A rubber end stop needs a stiff backing, so that it can be screwed to the slide's bearing support and replaced.

The support's face is flat and 38 wide, with a 26 bore in the middle and four M3 threads on a 38 circle at 45 degrees. The ball screw, 16 thick, turns in the middle. The rubber is a cross, 36 over its arms, with arms 16 wide and a 22 hole, and gets bonded on. Its open corners leave the four screws free. It has two locating pegs, 3 diameter and 1.5 long, at 15 either side of the axis.

In a crash the moving nut squeezes the rubber with 3.3 kN. The nut's own screw heads come close to this piece then, so nothing may stand out of its front. There are 3 mm for it along the screw. Dry indoor use, 500 a year.

The support backs it almost everywhere, so it hardly bends, and plain S235 sheet is enough. It is laser-cut; the small holes are drilled and countersunk in a jig, and it is zinc plated.

It is 38 square with 4 mm corners, as wide as the support. The hole is 22, like the rubber's, which leaves 3 around the turning screw. Only a ring 2 wide spans the edge of the support's 26 bore.

The thickness of 3 comes from the screws. Their heads have to lie under the front face, and the countersink takes 1.7, so 1.3 of straight hole remains under each head.

Two 3.2 holes go right through for the pegs. They place the rubber while the glue sets and need no depth control.

The model, in build123d:

```python
"""Buffer plate. The steel core of the far buffer; its screws lie flush."""

import math
from build123d import *

CLEAR = {2: 2.4, 2.5: 2.9, 3: 3.4, 4: 4.5, 5: 5.5}
SUNK_HEADS, HEAD_SUNK = {3: (6.72, 2), 4: (8.96, 2.5)}, 0.04  # ISO 10642: head diameter, key; how far it lies under the face
COUNTERSINK = {d: head + 2 * HEAD_SUNK for d, (head, _) in SUNK_HEADS.items()}
RETAINER_W = 38
RETAINER_R = 4
RETAINER_PCD = 38
BUFFER_BORE = 22
BUFFER_PEG_D = 3
BUFFER_PEG_X = 15
PEG_HOLE_D = BUFFER_PEG_D + 0.2
BUFFER_PLATE_T = 3


def pair(x, *rest):
    return [(-x, *rest), (x, *rest)]


def square(pcd):
    """Four holes at 45 degrees on a bolt circle."""
    a = pcd / 2 * math.cos(math.radians(45))
    return pair(a, -a) + pair(a, a)


BUFFER_PEGS = pair(BUFFER_PEG_X, 0)

with BuildPart() as plate:
    with BuildSketch():
        RectangleRounded(RETAINER_W, RETAINER_W, RETAINER_R)
    extrude(amount=BUFFER_PLATE_T)
    with Locations((0, 0, BUFFER_PLATE_T)):
        Hole(BUFFER_BORE / 2)
        with Locations(*BUFFER_PEGS):
            Hole(PEG_HOLE_D / 2)
        with Locations(*square(RETAINER_PCD)):
            CounterSinkHole(CLEAR[3] / 2, COUNTERSINK[3] / 2, counter_sink_angle=90)

result = plate.part
```
